- Job: stop spray from running behind a round cover plate on a tiled shower wall.
- It lies in a recess in the plate's back, 56.4 mm in diameter and 2.2 mm deep. The recess floor is a ledge that runs inwards to 47 mm diameter.
- The plate's rim rests on the tiles. The hole in the tiles is up to 45 mm across and may sit 2 mm off centre.
- Only O-ring friction, estimated at 20 N, holds the plate to the wall. The gasket must push back with less.
- It has to stay in the plate while the fitter handles it.
- Wet, with soap and cleaners; 12,000 a year.

The push-back limit decides both material and width. Closed-cell EPDM sponge of a soft grade presses with at most 35 kPa at a quarter's squeeze. A ring from 50 to 56 mm has 500 mm², so it pushes with about 18 N. Filling the whole ledge, down to 47 mm, would give 730 mm² and 25 N, and the plate would creep off the wall.

A thickness of 3 mm stands 0.8 mm out of the recess and is squeezed 27% when the rim touches the tiles. The 56 mm outside drops into the recess with 0.2 mm a side. The 50 mm bore still surrounds a 45 mm hole that is 2 mm off centre.

The ring is cut on a steel-rule die from self-adhesive foam, whose back holds it in the plate. The margin against the O-ring's grip is thin and needs a trial.

The model, in CadQuery:

```python
"""Wall gasket."""

import cadquery as cq

GASKET_D, GASKET_BORE, GASKET_T = 56, 50, 3  # drawn free; the tiles squeeze it by a quarter, with 18 N at most
d = GASKET_D
hole = GASKET_BORE
thickness = GASKET_T

ring = cq.Workplane("XY").circle(d / 2).circle(hole / 2).extrude(thickness)

result = ring
```
